Each end of a 24 V, 150 W heating coil that glows at about 870 °C has to be joined to a copper lead through a ceramic base, in a place where spilled culture medium may drip. The base is 6 mm thick with a 4.5 mm hole; taking its top as zero, the coil's 0.8 mm wire comes straight down on the hole's axis and ends 2.5 mm up, a metal reflector 0.8 mm thick lies on the base with a 10 mm hole round the same axis, and below the base a steel bridge leaves a 14 mm hole for whatever holds the joint and for the lead's M4 ring lug, 0.8 mm thick. With two per heater, 400 are needed a year.

Solder would melt this close to the coil, so the wire is crimped and the lead is clamped. One turned pin does both.

Its upper end is a barrel 3 mm thick and 5 mm long above the collar, with a 0.9 mm hole 5 mm deep. A 0.8 mm hole would be no wider than the wire, which would have no play to slip in; this one gives it 0.1 mm. The wire enters 4.5 mm, and 1.05 mm of wall is squeezed onto it. The 7 mm collar rests on the ceramic round the 4.5 mm hole and stays 1.5 mm clear of the reflector.

The 4 mm shank is 16 mm long for an M4 thread. Ceramic, nut, lug and second nut take 6 + 3.2 + 0.8 + 3.2 = 13.2 mm, so 2.8 mm stands out. The first nut holds the pin, and the lug can be changed without loosening it.

Stainless 304 bears heat and drips. It conducts poorly, but the shank has only 0.72 × 0.016 / 8.8 = 1.3 milliohm, which costs 8 mV at 6.25 A.

CAD program (CadQuery, mm):

```python
"""Heater terminal."""

import cadquery as cq

COIL_WIRE = 0.8

terminal = (
    cq.Workplane("XZ")
    .polyline(
        [(0, -16), (1.5, -16), (2, -15.5), (2, 0), (3.5, 0), (3.5, 2), (1.5, 2), (1.5, 7), (0, 7)]
    )
    .close()
    .revolve(360, (0, 0, 0), (0, 1, 0))
    .faces(">Z")
    .workplane(origin=(0, 0, 7))
    .hole(COIL_WIRE + 0.1, 5)  # play for the wire to slip in before it is crimped
)

result = terminal
```
